- Stands between the strain wave gear and the motor casing of a robot's shoulder-size joint. It holds the rotor's front bearing and keeps the gear's grease out of the motor.
- Datum: the gear's rear face, z = 0, with z toward the motor.
- Gear: Ø110, with a Ø88 recess 2.1 mm deep. Inside it a cup of Ø61.8 is open down to the wave generator at z = −24.
- Casing: a Ø85 bore; the motor's winding starts 2.5 mm inside its mouth.
- Rotor: Ø25 shaft in a 25 × 37 × 7 bearing, whose motor-side face is level with the casing's mouth. A 25 × 32 × 4 lip seal goes on the gear side.
- Clamping screws pass through: twelve M4 on Ø102, every 30° from 0°, and two M2.5 on the same circle at 15° and 225°.
- Loads: 204 Nm peak through the clamped faces; up to 365 N from the bearing toward the gear, 200 from the rotor's spring and 165 from the gear's thrust when the joint brakes.
- 3,000 a year.

Gear, bearing and motor must share one axis, so all their seats belong on one turned piece. 6061-T6 is light and cuts well.

The flange is Ø109.8 and 4 mm thick. Peak torque puts 204 / 0.051 = 4.0 kN on the screw circle, or 333 N a screw. At a friction of 0.15 each M4 must clamp with 2.2 kN, so plain flat faces will do, and they also take a bead of sealant against the grease.

A pilot 1.2 mm high centres the plate in the gear's recess and stays 0.9 mm clear of its floor. On the other side a ring 2 mm high and 2 mm wide centres the casing, and ends 0.5 mm short of the winding.

The Ø42 hub reaches 8.5 mm into the gear's open cup. Bearing and seal therefore use room that is empty anyway, and the joint stays short. A 1.5 mm lip between them takes the bearing's 365 N: round the Ø37 seat that is only 2 MPa in shear.

CAD program (build123d, mm):

```python
"""Large front plate. The gear's rear face, z = 0 in the brief, lies at z = -20 here."""

import math
from dataclasses import dataclass
from build123d import *

CLEARANCE = {2: 2.4, 2.5: 2.9, 3: 3.4, 4: 4.5, 5: 5.5, 8: 9}
REGISTER = 0.006
SLIP = 0.02
COUPLING_SLIP = 0.06
LEAD_IN = 0.4
BRANCH_STEP = 0.5  # a branch is so much slimmer than its barrel, on the radius
BORE_RELIEF = 0.3
PILOT = 2
SEAT_LIP = 1.5
ROTOR_FLOAT = 0.2  # a shock lifts the rotor so far against its spring, until the rear bearing's flange meets the casing
CLOCK_SCREW = 2.5
AIR = 0.6
RING_FACE = 2.9
HEAD = 2.5
LID = 3
RING_PILOT = 1.5
RING_HUB_WALL = 3
PLATE = 3.42
PILLAR = 10
SPACER = 3.5


@dataclass(frozen=True)
class Connector:
    """A keyed socket that lies on a board, and its plug."""

    name: str
    series: str
    size: tuple  # the socket's depth, width and height
    plug: tuple  # how far the plug goes in, how far it stands out, and its width
    pitch: float
    grams: float
    pegged: bool = False
    pins: int = 0  # that are thick, and bent down behind it


LARGE_HARNESS = Connector("Large harness", "AMASS XT30, 2 poles, 15 A lasting, 30 A peak", (9.1, 13.4, 5.2), (5.5, 8, 10.2), 5, 1, pins=2)
LARGE_MOTOR = Connector("Large motor", "AMASS MR30, 3 poles, 15 A lasting, 30 A peak", (9.1, 15.5, 5.4), (5.5, 8, 12.5), 3.5, 1.3, pins=3)


class Size:
    """One size of joint. z runs along its axis from the branch's axis toward the cap, x along the branch."""

    def __init_subclass__(s):
        s.shoulder = s.end - s.seam  # of the link at the joint's output
        s.neck_end = s.shoulder + s.neck
        s.spigot_r = s.gear_r - s.neck_wall
        s.branch_r = s.r - BRANCH_STEP
        s.gear_seat_r, s.bore_r = s.gear_r + COUPLING_SLIP - SLIP, s.gear_r + BORE_RELIEF
        s.ring_top = s.gear_face + s.ring
        s.bearing_top = s.gear_back - s.hat
        s.plate_top = s.gear_back + s.plate
        s.ledge = s.plate_top + s.plate_flange
        s.ledge_top = s.ledge + s.ledge_thick
        s.casing_r = s.stator_r + s.casing_wall
        s.stack_top = s.stack_foot + s.stack
        s.hub_foot = s.back - SEAT_LIP - s.spring_room
        s.rear_bearing = s.hub_foot - s.bearing[2]
        s.casing_floor = s.rear_bearing + s.bearing_flange[1] + ROTOR_FLOAT
        s.back_wall = s.back - s.casing_floor
        s.front_bearing = s.plate_top - s.bearing[2]
        s.journal_r, s.seat_r, s.shaft_r = s.bearing[0] / 2, s.bearing[1] / 2, s.bearing[0] / 2 - 0.5
        s.brake_top = s.back + s.brake_height
        s.hub_top = s.brake_top + AIR
        s.tube_r, s.tube_seat = s.tube_bearing[0] / 2, s.hub_top - RING_PILOT - s.tube_bearing[2]
        s.tube_mouth, s.ring_hub_r = s.hub_end - 1.5, s.tube_r + RING_HUB_WALL
        s.head_foot = s.brake_top + RING_FACE + AIR
        s.carrier = s.head_foot + HEAD + LID
        s.carrier_top = s.carrier + PLATE
        s.board = s.carrier_top + SPACER
        s.cap_seat = s.carrier_top + PILLAR + s.cap_wall
        s.cup_screw_r = s.stator_r - 2.6  # the motor's leads come up on this circle too
        s.drop_r = (s.casing_r + s.bore_r) / 2 + 1.1  # where leads go down between drive and housing
        s.clock_angles = (180 / s.screws, 180 + 540 / s.screws)


class Large(Size):
    """J1 and J2: strain wave gear of size 25."""

    name = kit = "Large"
    r, end, seam, blend, wall, rim = 59, -62, 5, 10, 4, 40
    top, crown, edge, draft, cap_wall = 73, 3, 6, 2, 2.5
    cap_screw_r, cap_angles, recess, boss_wall, notched = 51.5, (45, 135, 225, 315), 6.6, 1.7, True
    neck, neck_wall, screws, out_screws, radial = 14, 5, 12, 16, (5, 12)
    gear_r, ring_r, race_r, spline_r = 55, 42.5, 44, 31.5
    gear_face, ring, gear_back, hat, cam_top = -56, 10, -20, 3, -44
    gear_screw_r, gear_screw, out_screw_r, out_screw, clock_length = 51, (4, 25), 38.5, (4, 25), 16
    plate, plate_flange, ledge_thick, lip = 4, 4, 6, 2
    stator_r, gap_r, stack_foot, stack, winding, casing_wall, back = 42.5, 27, -9, 20, 4.5, 3.3, 25.5
    bearing, seal, nose_seal, shaft_bore, shaft_nose, magnet_seat_r = (25, 37, 7), (32, 4), 32, 19.5, -60.5, 14
    bearing_flange, cam_press = (40, 1.5), 0.02  # of the rear bearing, F6805; on the radius, in the wave generator's H7 bore
    preload, spring_free, spring_room, spring_solid = 200, 4.5, 2, 1.2  # N on the rotor; the gear thrusts back with 165 at its peak
    tube_bearing, tube_bore, hub_end = (17, 26, 5), 15, -69
    brake_r, brake_height, brake_screw_r, brake_screw, hub_r, foot_r, collar_r, flats = 35.5, 15, 32.5, 20, 15, 14.1, 18, 31
    output_ring_r, motor_ring_r, head_r, head_screw_r, cup_screw, carrier_screw = 17, 23, 27.5, 25.4, 30, 35
    board_r, chord, board_screw_r, notch_r, pad = 41, 33, 34, 41.3, (-15, 24, -6, 37)  # pad: left, right, top, radius
    harness, motor_plug, wire, shaft_x, branch_x, tie_x, motor_mouth = LARGE_HARNESS, LARGE_MOTOR, 2.2, -17, 10, 27, (-11, -15)  # 16 AWG
    gear = "strain wave gear unit, size 25, ratio 100, high torque, hollow, with crossed roller bearing (SHG-25-100)"
    motor = "frameless torque motor 85 x 29, 48 V, 2.0 N m at 10 A, 530 W"
    rated, peak, holding = 140, 204, 2.0  # the gear's greatest mean and peak torque, and the brake's at the rotor, in N m
    grams = dict(flexspline=120, ring=185, cam=150, outer=540, inner=420, stator=620, rotor=175, brake=300)


def section(*points, plane=Plane.XZ):
    """A closed outline through (r, z). A third number chamfers the corner, or rounds it if it is negative."""
    with BuildSketch() as sketch:
        Polygon(*(p[:2] for p in points), align=None)
        for r, z, size in (p for p in points if len(p) == 3):
            corner = sketch.vertices().sort_by_distance((r, z, 0))[0]
            chamfer(corner, size) if size > 0 else fillet(corner, -size)
    return sketch.face().moved(Location(plane))


def polar(r, angle, z=0):
    return Vector(r * math.cos(math.radians(angle)), r * math.sin(math.radians(angle)), z)


def spaced(count, start=0):
    return [start + k * 360 / count for k in range(count)]


def circle_of(r, angles, z, way=1):
    """Places on a bolt circle; their z looks out of the metal, up (1) or down (-1)."""
    return [Location(Plane(polar(r, a, z), polar(1, a), (0, 0, way))) for a in angles]


@dataclass
class Holes:
    """Holes of one kind. depth is that of the full diameter; tap: the thread and its length."""

    places: list
    d: float
    depth: float
    through: bool = True
    tap: tuple = None
    pitch: float = None
    counterbore: tuple = None
    countersink: float = None
    reamed: bool = False


def clear(places, size, depth, **more):
    return Holes(places, CLEARANCE[size], depth, **more)


def drill(*kinds):
    """Cuts the holes into the part that is being built."""
    for h in (kind for kind in kinds if kind.places):
        steps = [(h.d / 2, h.depth)]
        if h.tap:
            steps = [(h.tap[0] / 2, h.tap[1])] + ([] if h.through else steps)
        if h.counterbore:
            steps.insert(0, (h.counterbore[0] / 2, h.counterbore[1]))
        points, above = [(0, 0.2)], -0.2
        for r, depth in steps:
            points += [(r, -above), (r, -depth)]
            above = depth
        if h.countersink:
            points[1:2] = [(h.countersink / 2 + 0.2, 0.2), (steps[0][0], steps[0][0] - h.countersink / 2)]
        points.append((0, -h.depth - (0 if h.through else 0.3 * h.d)))
        bit = Solid.revolve(section(*points), 360, Axis.Z)
        with Locations(*h.places):
            add(bit, mode=Mode.SUBTRACT)


def turned(outline, *holes):
    with BuildPart() as part:
        revolve(outline, Axis.Z)
        drill(*holes)
    return part.part


def rear_seal(s):
    return s.front_bearing - SEAT_LIP - s.seal[1]


def front_plate_section(s):
    """Between gear and casing, with a pilot to each; its hub holds the front bearing and a lip seal inside the flexspline."""
    seal_r, hub, nose, r = s.seal[0] / 2, s.seat_r + 2.5, rear_seal(s), s.gear_r - 0.1
    gear_pilot, casing_pilot, seat, under, over = s.race_r - REGISTER, s.stator_r - REGISTER, s.seat_r, s.gear_back - 1.2, s.plate_top + PILOT
    return section((seal_r, nose, LEAD_IN), (hub, nose, LEAD_IN), (hub, under), (gear_pilot, under, 0.3), (gear_pilot, s.gear_back), (r, s.gear_back, 0.3), (r, s.plate_top, 0.3),
                   (casing_pilot, s.plate_top), (casing_pilot, over, LEAD_IN), (s.stator_r - 2, over), (s.stator_r - 2, s.plate_top), (seat, s.plate_top, 0.3),
                   (seat, s.front_bearing), (seal_r - 1, s.front_bearing), (seal_r - 1, nose + s.seal[1]), (seal_r, nose + s.seal[1]))


def stack_holes(s, z, depth):
    return [clear(circle_of(s.gear_screw_r, spaced(s.screws), z, -1), s.gear_screw[0], depth), clear(circle_of(s.gear_screw_r, s.clock_angles, z, -1), CLOCK_SCREW, depth)]


def front_plate_holes(s):
    return stack_holes(s, s.gear_back, s.plate)


result = turned(front_plate_section(Large), *front_plate_holes(Large))
```
